The tether of an underwater vehicle has to enter the dry hull without leaking at 200 m. Design the fitting that brings it in.

The tether is 5 mm thick. The hull's port, in an aluminium casting, is threaded M12 × 1.5, with a seat for a 12 × 1.5 O-ring that is 16.2 mm wide and 1.15 deep. The face round it is machined flat to 22 mm diameter; beyond that the rough casting stands up to 3.5 mm proud, but for a boss on one side, 19 mm high, which begins 16 mm from the port's axis. Take this face as datum. Inside the hull, moving parts pass 15 mm from it, so the tether's lead has to turn aside before that.

A clamp elsewhere takes the daily pull, but this fitting must hold 900 N straight outward by itself. One per vehicle, 400 a year, in sea water.

I seal the tether with poured polyurethane resin in a long bore, since a squeezed gland would have to both seal and hold 900 N on a soft jacket. The body is turned and drilled from both ends in 6061 aluminium, like metal to the hull.

The inner 46 mm of the bore are 7 mm wide; 41 are filled. On the 5 mm tether 900 N make 900 / (π × 5 × 41) = 1.4 MPa of shear, which a pull test must confirm. The resin's bond to the bore bears 900 / (π × 7 × 41) = 1.0 MPa, which the same test must confirm. Further out the bore narrows to 5.5, but this step only helps: alone, its 14.7 mm² would press on the resin with 61 MPa, and the plug could squeeze out. The last 5 mm inside stay empty, and there the lead turns aside. The stud ends 12 mm in, short of the moving parts.

In the thread's relief the stud has 37 mm² of section, so it bears 24 MPa. An 18 mm collar covers the O-ring and lifts the 19 mm hexagon 6 mm, clear of the rough casting. The boss stands beside the hexagon, so a ring spanner, some 29 mm over its head, turns it before the tether is threaded in; an open one is too wide to swing freely. The barrel runs on to 68 mm and tapers at its end.

CAD program (build123d, mm):

```python
"""Tether fitting."""

import math
from build123d import *

FITTING_COLLAR, FITTING_HEX, FITTING_AF, FITTING_BARREL, FITTING_L, TETHER_D = 6, 20, 19, 48, 68, 5
POTTING_D, POTTING_L = 7, 34  # room for the resin that seals and holds the tether


def profile(*points):
    """Half section of a turned piece from corners (diameter, z); a third number is a chamfer or, if negative, a radius."""
    with BuildSketch() as half:
        with BuildLine():
            Polyline([(p[0] / 2, p[1]) for p in points], close=True)
        make_face()
        for d, z, size in (p for p in points if len(p) == 3):
            corner = half.vertices().sort_by_distance((d / 2, z, 0))[0]
            chamfer(corner, size) if size > 0 else fillet(corner, -size)
    return Plane.XZ * half.sketch


def stud(d, pitch, shoulder, tip, collar=0):
    """A male thread from its shoulder to its tip, with its relief; collar: a plain neck for an O-ring."""
    way, root = math.copysign(1, tip - shoulder), d - round(1.5 * pitch, 1)
    start = shoulder + way * collar
    end = start + way * (1.1 if pitch < 0.75 else 2 if pitch < 1.4 else 2.5)
    return [(d, shoulder), (d, start)][: 2 * bool(collar)] + [(root, start), (root, end), (d, end), (d, tip, round(0.75 * pitch, 1))]


with BuildPart() as fitting:
    revolve(profile(*stud(12, 1.5, 0, -12, 1)[::-1], (18, 0, 0.3), (18, FITTING_COLLAR), (22, FITTING_COLLAR, 1.5), (22, FITTING_HEX, 1.5), (14, FITTING_HEX), (14, FITTING_BARREL, 1),
                    (11, FITTING_BARREL), (8, FITTING_L), (TETHER_D + 0.5, FITTING_L), (TETHER_D + 0.5, POTTING_L), (POTTING_D, POTTING_L), (POTTING_D, -12)), Axis.Z)
    with BuildSketch(Plane.XY.offset(FITTING_COLLAR)):
        Circle(12)
        RegularPolygon(FITTING_AF / 2, 6, major_radius=False, mode=Mode.SUBTRACT)
    extrude(amount=FITTING_HEX - FITTING_COLLAR, mode=Mode.SUBTRACT)

result = fitting.part
```
